This pin is the knee of a toggle in a pair of crimping pliers: it joins the moving handle to a link.

- Two handle plates, 2.5 mm thick and 11.3 mm over their outer faces, have 6 mm reamed holes. The link between them is 6 mm thick, also with a 6 mm hole.
- The link turns 61° about the pin at each stroke and loads it with up to 4.7 kN.
- The pin goes in from below after the handle is complete, and a workshop can take it out again.
- On the upper plate lies a wheel of 14.4 mm diameter, centred 12.6 mm from the pin. Whatever holds the pin must clear it.
- Greased joint, damp hands.
- 50,000 a year.

A headed pin with a clip meets the need to go in from one side and come out again. The head, 8.5 mm across and 2 mm thick, stops against the lower plate. Above the upper plate a 4 mm groove takes a DIN 6799 clip; at up to 9.3 mm across once fitted, it clears the wheel by 0.75 mm. The groove starts 0.15 mm above the plate, so the joint stays free.

The shank is 5.9 mm. In double shear it sees 4,700 / (2 × 27.3) = 86 MPa. Bending is harder on it: each plate takes 2,350 N at a lever of 1.25 + 0.15 + 1.5 = 2.9 mm, and 2,350 × 2.9 / 20.2 = 340 MPa. Mild steel would yield, so strength and wear both call for a hard pin: 42CrMo4 at 48 HRC, which yields only near 1,400 MPa, ground. The blank is cold headed, and the end and groove are turned before hardening. A 60° centre hole in the end, 2.1 mm wide with a 1 mm pilot, supports it for turning and grinding; in a plain 90° spot, a 60° lathe centre would touch only the bottom. The hole is 1.9 mm deep and leaves a wall of 1.5 mm at the groove. Blackening finishes it.

The part in OpenSCAD (millimetres):

```openscad
// Knee pin.

$fn = 96;

CHEEK_T = 2.5;
RUNNING_T = 6;
STRIP_PLAY = 0.3;
END_PLAY = 0.15;
PLAY = 0.1;
GAP = RUNNING_T + STRIP_PLAY;
STACK = GAP + 2 * CHEEK_T;
CLIP_Z = STACK / 2 + END_PLAY;
PIVOT_D = 6;
PIVOT_END = 1.5;
END_R = 0.6;
HEAD_EDGE_R = 0.5;
CENTRE_D = 2.1;
CENTRE_ANGLE = 60;
PILOT_D = 1;
CENTRE_DEPTH = 1.9;
PIVOT_HEAD_H = 2;
PIVOT_FLANGE = 1.25;
GROOVE_D = 4;
GROOVE_W = 0.75;
eps = 0.01;

// Points of a quarter circle, counterclockwise from angle start.
function quarter(centre, r, start) =
    let (n = $fn / 4)
    [for (i = [0:n]) centre + r * [cos(start + 90 * i / n), sin(start + 90 * i / n)]];

// A pivot pin: head below, and a grooved end above.
module pivot(journal, clip_at) {
    head_r = journal / 2 + PIVOT_FLANGE;
    journal_r = (journal - PLAY) / 2;
    end_r = (PIVOT_D - PLAY) / 2;
    bottom = -STACK / 2 - PIVOT_HEAD_H;
    top = clip_at + GROOVE_W + PIVOT_END;

    rotate_extrude()
        polygon(concat(
            [[0, bottom]],
            quarter([head_r - HEAD_EDGE_R, bottom + HEAD_EDGE_R], HEAD_EDGE_R, -90),
            [
                [head_r, -STACK / 2],
                [journal_r, -STACK / 2],
                [journal_r, clip_at],
                [GROOVE_D / 2, clip_at],
                [GROOVE_D / 2, clip_at + GROOVE_W],
                [end_r, clip_at + GROOVE_W]
            ],
            quarter([end_r - END_R, top - END_R], END_R, 0),
            [[0, top]]
        ));
}

// Countersunk hole, down from z = 0.
module centre_hole() {
    slope = tan(CENTRE_ANGLE / 2);
    sink_h = CENTRE_D / 2 / slope;

    translate([0, 0, -CENTRE_DEPTH])
        cylinder(d = PILOT_D, h = CENTRE_DEPTH + eps);
    translate([0, 0, -sink_h])
        cylinder(r1 = 0, r2 = CENTRE_D / 2 + eps * slope, h = sink_h + eps);
}

difference() {
    pivot(PIVOT_D, CLIP_Z);
    translate([0, 0, CLIP_Z + GROOVE_W + PIVOT_END])
        centre_hole();  // centre hole; the pilot clears the lathe centre's point
}
```
